This lever carries a probe holder and sets its rough height. Distances are from its pivot axis.

- It lies in a fork 10.2 mm wide, open below, with a roof 4.9 mm above the axis that ends 18.9 mm ahead. Two M2.5 cone-point screws in the fork's sides are the pivot; there must be no play.
- It tilts 3° up and 15° down at the front.
- A domed M3 thumbscrew presses down on it 9.2 mm ahead, 3.9 mm above the axis when level, with up to 70 N.
- A compression spring, 6.5 mm outside, presses the tail down 12 mm behind, with up to 45 N. Its lower seat is 2.9 mm below the axis.
- The holder's mount turns on a 4 mm shoulder screw, 25.3 mm ahead, entering from below. A 9 mm washer lies on top. Underneath come disc springs, 8 mm across and 2.7 mm high in all, then a head 7 mm across and 3 mm high, which must not stand out.
- 500 a year, in room air.

Two cone points and a domed screw all bear on tiny areas. Aluminium would dent there and bring back play, so the link is milled from 42CrMo4 and blackened.

It is 10 mm wide, leaving 0.1 mm each side in the fork, and 7.8 mm high. The cone seats are 2 mm across, with 1 mm centre holes beneath so that the screw points never bottom.

The tail would strike the roof early, so its top slopes down from the pivot to the end, 20 mm behind. Its corner then meets the roof at exactly 15° and serves as the stop. The spring sits in a 6.8 mm seat that centres its end coils, below a wider 8 mm cup that gives it room to bow.

At the front, an 8.2 mm pocket leaves a 2 mm web for the shoulder screw. Depth below the web is 5.8 mm, and springs and head take 5.7 mm. The front end is rounded to a 5 mm radius.

The part in OpenSCAD (millimetres):

```openscad
// Tilt link.

$fn = 96;
eps = 0.01;

ROOF_Z = 9.7;
FORK_W = 10.2;
PIVOT_Z = 4.8;  // from the fork's lower edge, like ROOF_Z
CONE_SEAT_D = 2;
CENTRE_D = 1;
CENTRE_H = 2;
LINK_W = FORK_W - 0.2;
LINK_H = 7.8;
// from the pivot
LINK_L = 31.5;
SWIVEL_X = 25.3;
TAIL_L = 20;
TILT_DOWN = 15;
HEADROOM = ROOF_Z - PIVOT_Z;
TAIL_TOP = (HEADROOM - TAIL_L * sin(TILT_DOWN)) / cos(TILT_DOWN);  // meets the roof at full tilt
TILT_SPRING_X = -12;
CUP_D = 8;
LINK_CUP_Z = -2.9;
CUP_SEAT_D = 6.8;  // centres its end coils
CUP_SEAT_H = 1.2;
STUD_D = 4;
DISC_SEAT_D = 8.2;
WEB_T = 2;
RUN_FIT = 0.05;

// Goes down from the face at z = 0
module hole(d, depth) {
    translate([0, 0, -depth])
        cylinder(d = d, h = depth + eps);
}

module cup_holes(depth) {
    hole(CUP_D, depth - CUP_SEAT_H);
    hole(CUP_SEAT_D, depth);
}

// 90 degree cone, its point down
module cone_seat() {
    r = CONE_SEAT_D / 2;
    translate([0, 0, -r])
        cylinder(r1 = 0, r2 = r + eps, h = r + eps);
}

module blank() {
    linear_extrude(LINK_H, center = true) {
        translate([LINK_L - LINK_W / 2, 0])
            circle(d = LINK_W);
        translate([-TAIL_L, -LINK_W / 2])
            square([TAIL_L + LINK_L - LINK_W / 2, LINK_W]);
    }
}

// Clears the roof above the tail
module tail_slope() {
    rotate([90, 0, 0])
        linear_extrude(LINK_W + 2, center = true)
            polygon([
                [-TAIL_L, TAIL_TOP],
                [0, LINK_H / 2],
                [0, LINK_H / 2 + 1],
                [-TAIL_L - 1, LINK_H / 2 + 1],
                [-TAIL_L - 1, TAIL_TOP]
            ]);
}

module link() {
    difference() {
        blank();
        tail_slope();

        // pivot centres in both sides
        for (a = [90, -90])
            rotate([a, 0, 0])
                translate([0, 0, LINK_W / 2]) {
                    hole(CENTRE_D, CENTRE_H);
                    cone_seat();
                }

        // swivel stud, reamed
        translate([SWIVEL_X, 0, LINK_H / 2])
            hole(STUD_D + RUN_FIT, LINK_H);

        // tilt spring cup
        translate([TILT_SPRING_X, 0, LINK_H / 2])
            cup_holes(LINK_H / 2 - LINK_CUP_Z);

        // disc seat, from below
        translate([SWIVEL_X, 0, -LINK_H / 2])
            rotate([180, 0, 0])
                hole(DISC_SEAT_D, LINK_H - WEB_T);
    }
}

link();
```
